Chassis plate of a sphere dispenser, between the drives above and a dropper that can be thrown off below.
- Datum: x aft from the dispenser's front, y from its middle.
- Sphere chutes: 27.5 bore at (34, ±18). Their housing: M3 at (11, ±21), (63, ±21).
- Dropper: hangs on 4 mm studs at x 26 and 45, y ±38, which slide 7 forward to free it. Its 3 mm dowels (63, ±30) bring 130 N sideways and must part freely. Three 6 mm springs push through at (21, 0), (53, ±27).
- Crank: 21 mm motor pilot at (80, 0), four M3 on a 26 circle at 45°. The crank's 21 mm bearing enters the same bore from below, 1.5 deep.
- M3: pumps (121 and 130, ±20), actuators (88 and 99, ±38), threaded heat probes (43, ±49). Rear cover: 2.9 mm tapping screws from below (142.5, ±39.5).
- M5 sensor (47, 0); 10 mm cable bushes (111, ±20); pressed 7 mm hose stubs (67, ±50).
- Side panels stand at y ±43.5 and end at x 148.
- 150 a year.

Nearly everything here is a hole in one plane, so a flat plate keeps drive, chutes and dropper in register. It is laser-cut from 3 mm 6061-T6; threads and fits are then drilled, tapped and reamed. An M3 thread gets six turns in that thickness, enough for the housing screws and probes without nuts.

The dowel holes are 3.2 mm for 3 mm dowels. That 0.1 mm all round lets the dropper fall away, and even 130 N on one dowel over 3 × 3 mm is only 14 MPa. The stud slots are 4.5 wide and allow 7.2 mm of travel for the 7 needed. Spring holes are 7.2 mm, so the coils do not rub.

The plate is 87 mm wide between the panels, and widens to 114 mm only from x 39 to 74, where the probes and hose stubs stand outboard. The stubs keep 3.5 mm of edge.

The model, in FreeCAD:

```python
"""Base plate."""

import math
import FreeCAD as App
import Part
from FreeCAD import Vector


def sin(degrees):
    return math.sin(math.radians(degrees))


def cos(degrees):
    return math.cos(math.radians(degrees))


def tan(degrees):
    return math.tan(math.radians(degrees))


def polar(radius, count, start=0):
    return [(radius * cos(start + 360 * k / count), radius * sin(start + 360 * k / count)) for k in range(count)]


def pair(u, v):
    return [(u, -v), (u, v)]


def both_sides(half):
    """An outline from its half toward +y."""
    return [*half, *((p[0], -p[1], *p[2:]) for p in reversed(half))]


CLEAR = {1.6: 1.9, 2.5: 2.9, 3: 3.4, 4: 4.5, 5: 5.5}
BODY_HALF = 43.5
BODY_BACK = 148
BASE_Z = 39
BASE_TOP = 42
COVER_FOOT_SCREWS = pair(142.5, 39.5)
CHUTE_X = 34
CHUTE_Y = 18
CHUTE_D = 27.5
CHUTE_SCREWS = pair(11, 21) + pair(63, 21)
PUNCTURE_SCREWS = polar(13, 4, 45)
STEADY_D = 21
CRANK_X = 80
DOWELS, RELEASE_SPRINGS, PROBES, COUPLINGS = pair(63, 30), [(21, 0), *pair(53, 27)], pair(43, 49), pair(67, 50)  # between base plate and dropper
SPRING_D = 6
STUB_D = 7
LOCK_Y = 38
LOCK_SCREWS_X = (26, 45)
LOCK_TRAVEL = 7
ACTUATOR_SCREWS_X = (88, 99)
PUMP_Y = 20
PUMP_SCREWS_X = (121, 130)
PUMP_LEAD_X = 111
LEAD_BUSH_D = 10
SENSOR_X = 47


def outline(corners, z):
    """A face through corners (u, v, radius), rounded."""
    stretches = []
    for before, corner, after in zip([corners[-1], *corners], corners, [*corners[1:], corners[0]]):
        at = Vector(corner[0], corner[1], z)
        back = (Vector(before[0], before[1], z) - at).normalize()
        on = (Vector(after[0], after[1], z) - at).normalize()
        half, radius = math.degrees(back.getAngle(on)) / 2, corner[2]
        middle = (back + on).normalize()
        stretches.append([at + back * (radius / tan(half)), at + middle * (radius / sin(half) - radius), at + on * (radius / tan(half))])
    edges = []
    for this, following in zip(stretches, [*stretches[1:], stretches[0]]):
        edges.append(Part.Arc(*this).toShape())
        edges.append(Part.LineSegment(this[-1], following[0]).toShape())
    return Part.Face(Part.Wire(edges))


def holes(centres, d, start, end):
    return [Part.makeCylinder(d / 2, end - start, Vector(x, y, start)) for x, y in centres]


def slots(ends, width, start, end):
    """Round-ended slots along x, each between two centres."""
    r = width / 2
    shapes = []
    for (x1, y), (x2, _) in ends:
        a, b = Vector(x1, y - r, start), Vector(x2, y - r, start)
        c, d = Vector(x2, y + r, start), Vector(x1, y + r, start)
        wire = Part.Wire([
            Part.LineSegment(a, b).toShape(),
            Part.Arc(b, Vector(x2 + r, y, start), c).toShape(),
            Part.LineSegment(c, d).toShape(),
            Part.Arc(d, Vector(x1 - r, y, start), a).toShape(),
        ])
        shapes.append(Part.Face(wire).extrude(Vector(0, 0, end - start)))
    return shapes


plate = outline(both_sides([(BODY_BACK, BODY_HALF, 1), (74, BODY_HALF, 2), (74, 57, 6), (39, 57, 4), (32, BODY_HALF, 2), (13, BODY_HALF, 2), (5, 34, 2), (5, 17, 2), (10, 13, 2)]), BASE_Z).extrude(Vector(0, 0, BASE_TOP - BASE_Z))

cuts = holes(pair(CHUTE_X, CHUTE_Y), CHUTE_D, BASE_Z, BASE_TOP)
cuts += slots([((x - LOCK_TRAVEL + 0.15, y), (x - 0.15, y)) for x in LOCK_SCREWS_X for y in (LOCK_Y, -LOCK_Y)], 4.5, BASE_Z, BASE_TOP)
cuts += holes([(CRANK_X, 0)], STEADY_D, BASE_Z, BASE_TOP)
cuts += holes([(CRANK_X + x, y) for x, y in PUNCTURE_SCREWS], 3.2, BASE_Z, BASE_TOP)
cuts += holes([(SENSOR_X, 0)], 5.2, BASE_Z, BASE_TOP)
cuts += holes(pair(PUMP_LEAD_X, PUMP_Y), LEAD_BUSH_D, BASE_Z, BASE_TOP)
cuts += holes(COVER_FOOT_SCREWS + [p for x in PUMP_SCREWS_X for p in pair(x, PUMP_Y)]
              + [p for x in ACTUATOR_SCREWS_X for p in pair(x, LOCK_Y)], CLEAR[3], BASE_Z, BASE_TOP)
cuts += holes(CHUTE_SCREWS + PROBES, 3, BASE_Z, BASE_TOP)
cuts += holes(DOWELS, 3.2, BASE_Z, BASE_TOP)
cuts += holes(RELEASE_SPRINGS, SPRING_D + 1.2, BASE_Z, BASE_TOP)
cuts += holes(COUPLINGS, STUB_D, BASE_Z, BASE_TOP)

result = plate.cut(cuts)
Part.show(result)
```
